The thin round wall of a robot's base hangs from the frame's lid at eight points, and your part makes the link at each.

Measure from the wall's axis and from the lid's underside. The wall is 1 mm steel with an inside radius of 264 mm, and it rises 9 mm above that underside. The lid is 4 mm thick and ends at a radius of 232 mm. At each point it has a 6.6 mm hole on a radius of 208 mm, for an M5 screw from above. Once the wall is on, nobody reaches the underside of the link.

The worst load is a person leaning on the wall's rim with 240 N, shared by four links, so 60 N down at the wall on each. The wall is painted together with whatever is fixed to it. Volume is 2,400 a year in a dry indoor product.

At 2,400 a year this should be one flat cut with no bend. A straight tongue under the lid does it: 20 mm wide and 66 mm long, with its outer end cut to the wall's inside radius of 264 mm so that it can be welded along its whole width.

The load acts 208 to 264, or 56 mm, from the screw. The weakest section is through the nut's hole: 60 × 56 / ((20 − 6.4) × 3² / 6) = 165 MPa. S235 yields at 235 MPa, so 3 mm is enough; 2 mm would reach about 370 MPa.

The 6.4 mm hole takes a self-clinching M5 nut, because no tool can hold a loose one. The inner end is a half circle of 10 mm radius about that hole. It leaves steel all round the nut and no corner to catch on leads as the wall slides in.

The model, in build123d:

```python
"""Drum lug, about the wall's axis and pointing to -y. Its underside is z = 0; its top, z = 3, lies against the lid's underside."""

from build123d import *

SKIN = 1
PLATE = 3
CLINCH = {3: 4.2, 4: 5.4, 5: 6.4}  # holes for self-clinching nuts and standoffs
WIDTH = 530
DRUM_R = WIDTH / 2
DRUM_IN = DRUM_R - SKIN
LUG_W = 20
LUG_R = 208


def holes(points, d):
    """Round holes in the sketch that is open."""
    with Locations(*points):
        Circle(d / 2, mode=Mode.SUBTRACT)


with BuildPart() as lug:
    with BuildSketch():
        with Locations((0, -LUG_R - LUG_W * 2)):
            SlotCenterToCenter(4 * LUG_W, LUG_W, rotation=90)
        Circle(DRUM_IN, mode=Mode.INTERSECT)
        holes([(0, -LUG_R)], CLINCH[5])
    extrude(amount=PLATE)

result = lug.part
```
